This piece holds a small boat compass to a deck, bulkhead or roof by the boat's two 4 mm screws, 32 mm apart, in salt and sun; 30,000 are needed a year. The compass hangs on an M4 cross screw, 34 mm above the mounting face and 16.5 mm forward of the boat's screws, by a lug to starboard of the centre plane, whose flat side lies on that plane and has 36 radial teeth, 0.55 mm high, from radius 4.8 to 6.8 mm, with a gap straight above the screw when level; the lug has an eye of 7 mm radius with one square corner, above and aft when level, 9.7 mm from the screw, and must lock every 10 degrees from level to 180, stop just beyond, and also work with this piece turned end for end. The round body ends 8 mm aft of the screw and hangs 4.2 mm above the mounting face when level, two 1.5 mm leads come down 16 mm to starboard, and a hand may push the body with 40 N, upward 79.5 mm aft of the screw or sideways 44.5 mm aft.

The knock decides the shape: 40 N × 79.5 mm is 3.2 N·m at the hinge. Teeth carry it at about 15 N each, where plain nylon faces would need some 2.7 kN of clamping.

I mould it in PA6-GF30 as a 44 × 58 × 3 mm foot with a single 4.5 mm ear, 14 mm wide. In plain bending the ear sees 3180 / (4.5 × 14² / 6) = 22 MPa. A sideways knock twists it with 1.8 N·m, so a flange stands on each edge. The flanges end 7.25 mm below the hinge, just clear of the lug's eye, and the forward one catches its square corner past 180 degrees.

Both faces of the ear are toothed and the flanges point opposite ways, so it works either way round. The foot has 4.3 × 7 mm slots for the boat's screws and a 4.5 mm hole for the leads. Two slides form the ear; the foot's edges are drafted upward, and its slots and lead hole, only 3 mm deep, are straight.

The part in build123d (millimetres):

```python
"""Bracket. The bow lies toward +y, starboard toward +x, and z = 0 is the mounting face.
The origin lies under the compass's centre, 44.5 mm aft of the hinge screw."""

from math import radians, tan
from build123d import *

DRAFT = 1
FOOT_W, FOOT_T, FOOT_FRONT, FOOT_BACK = 44, 3, -4, 54
SLOT_PITCH, SLOT_Y, SLOT_L, SLOT_W = 32, 28, 7, 4.3  # for the boat's 4 mm screws, driven with the body swung over
CABLE_X, CABLE_Y, CABLE_D = 16, 47, 4.5  # the leads go down through the foot
HINGE_Y = 44.5
HINGE_Z = 34
HINGE_D = 4.3
EYE_R = 7
TEETH, TOOTH_IN, TOOTH_OUT, TOOTH_H, TOOTH_FLANK, TOOTH_GAP = 36, 4.8, 6.8, 0.55, 25, 0.6  # radial teeth lock lug to ear
EAR_T, STOP_L, STOP_T, STOP_Z = 4.5, 6, 3, 26.75  # the ear; two flanges stiffen it and stop the lug
HINGE = HINGE_Y, HINGE_Z
EAR_X = -TOOTH_GAP - EAR_T / 2


def teeth(start):
    """A ring of radial teeth on z = 0, as wide as their gaps half way to the face that they lock."""
    inner, outer = (r * tan(radians(90 / TEETH)) + TOOTH_GAP / 2 * tan(radians(TOOTH_FLANK)) for r in (TOOTH_IN, TOOTH_OUT))
    with BuildPart() as crown:
        with BuildSketch(), PolarLocations(0, TEETH, start):
            Polygon((TOOTH_IN, -inner), (TOOTH_OUT, -outer), (TOOTH_OUT, outer), (TOOTH_IN, inner), align=None)
        extrude(amount=TOOTH_H, taper=TOOTH_FLANK)
    return crown.part


with BuildPart() as bracket:
    with BuildSketch():
        with Locations((0, (FOOT_FRONT + FOOT_BACK) / 2)):
            RectangleRounded(FOOT_W, FOOT_BACK - FOOT_FRONT, 1.5)
    extrude(amount=FOOT_T, taper=2 * DRAFT)
    fillet(bracket.edges().group_by(Axis.Z)[-1], 0.5)
    with BuildSketch():
        with Locations((0, SLOT_Y)), GridLocations(SLOT_PITCH, 0, 2, 1):
            SlotOverall(SLOT_L, SLOT_W, rotation=90)
        with Locations((CABLE_X, CABLE_Y)):
            Circle(CABLE_D / 2)
    extrude(amount=FOOT_T, mode=Mode.SUBTRACT)
    with BuildSketch(Plane.YZ.offset(EAR_X)), Locations(HINGE):  # the ear is alike from both sides, so the foot can be turned end for end
        Circle(EYE_R)
        Rectangle(2 * EYE_R, HINGE_Z - 1, align=(Align.CENTER, Align.MAX))
    extrude(amount=EAR_T / 2, both=True, taper=0.6 * DRAFT)
    for side in (-1, 1):
        with BuildSketch(Plane.YZ.offset(EAR_X)), Locations((HINGE_Y + side * (EYE_R - STOP_T / 2), STOP_Z)):
            Rectangle(STOP_T, STOP_Z - 1, align=(Align.CENTER, Align.MAX))
        extrude(amount=side * (EAR_T / 2 + STOP_L), taper=0.6 * DRAFT)
    fillet(bracket.faces().filter_by(Axis.Z).filter_by_position(Axis.Z, FOOT_T, FOOT_T)[0].inner_wires().sort_by(SortBy.LENGTH)[-1].edges(), 1)
    with Locations(Pos(EAR_X, *HINGE) * Rot(0, 90, 0)):
        Hole(HINGE_D / 2)
    with Locations(*[Pos(EAR_X + side * EAR_T / 2, *HINGE) * Rot(0, side * 90, 0) for side in (-1, 1)]):
        add(teeth(0))

result = bracket.part
```
